This piece clamps a U-shaped peeling blade to a cast head and moves it when the user changes the peel depth. The blade's two tabs lie flat on the head, 0.5 mm thick and 20 mm long, and this piece bears on top of them. Call that contact plane zero. The blade's legs run down outside the head, their outer faces 17.2 mm apart, and each is 0.5 mm thick with a 2.5 mm hole centred 4.4 mm below zero, level with the clamping screw.

The screw is an M5 wing screw from above, with a 10 mm face under its head. It stays where it is, while this piece and the blade have to travel 2.3 mm each way once it is slackened by half a turn. They must not come apart then, and nothing may rub on the head inside the legs. It gets wet with juice. One per machine, 100,000 a year.

A channel does both jobs: its web presses on the tabs and its sides hold the legs. I stamp it in a progressive die from 0.8 mm stainless 304, which needs no coating.

The web is 22 mm long, enough to cover the 20 mm tabs. Its slot is 9.6 x 5.4 mm: the 5 mm screw shank plus 2.3 mm each way, so the slot's ends are also the stops of the adjustment. The screw's 10 mm face still bears on 2.3 mm of metal on each side.

The sides stand 17.24 mm apart inside, just over the legs, and reach 7.5 mm down. A half-sheared peg in each, 2.4 mm in diameter, enters the leg's hole and takes the blade along. The pegs are 0.45 mm high, less than the leg's thickness, so they can't scrape the head. The sides have rounded lower corners for the fingers.

The model, in CadQuery:

```python
"""Blade cap. A slotted channel whose two half-sheared pegs take the loop along when it slides."""

import cadquery as cq

LOOP_T = 0.5
LOOP_R = 8.1
CAP_T, CAP_L, CAP_H, CAP_SLOT, DEPTH_SET = 0.8, 22, 7.5, 5.4, 2.3
DIMPLE_D = 2.4
DIMPLE_H = 0.45
DIMPLE_Z = -4.4
CAP_IN = LOOP_R + LOOP_T + 0.02
SLOT_L = 2 * DEPTH_SET + 5

# Channel section, bent at an inner radius of CAP_T
cap = (
    cq.Workplane("XZ")
    .moveTo(-CAP_IN - CAP_T, -CAP_H)
    .lineTo(-CAP_IN - CAP_T, -CAP_T)
    .tangentArcPoint((2 * CAP_T, 2 * CAP_T))
    .lineTo(CAP_IN - CAP_T, CAP_T)
    .tangentArcPoint((2 * CAP_T, -2 * CAP_T))
    .lineTo(CAP_IN + CAP_T, -CAP_H)
    .lineTo(CAP_IN, -CAP_H)
    .lineTo(CAP_IN, -CAP_T)
    .tangentArcPoint((-CAP_T, CAP_T))
    .lineTo(-CAP_IN + CAP_T, 0)
    .tangentArcPoint((-CAP_T, -CAP_T))
    .lineTo(-CAP_IN, -CAP_H)
    .close()
    .extrude(CAP_L / 2, both=True)
)

# Rounded flange corners
cap = cap.edges("|X").edges("<Z").fillet(1.5)

cap = cap.cut(cq.Workplane("XY").slot2D(SLOT_L, CAP_SLOT, 90).extrude(CAP_T))

# Half-sheared pegs: raised inside, sunk outside
for s in (1, -1):
    peg = (
        cq.Workplane("YZ", origin=(s * CAP_IN, 0, DIMPLE_Z))
        .circle(DIMPLE_D / 2)
        .extrude(-s * DIMPLE_H)
    )
    cap = cap.union(peg).cut(peg.translate((s * CAP_T, 0, 0)))

result = cap
```
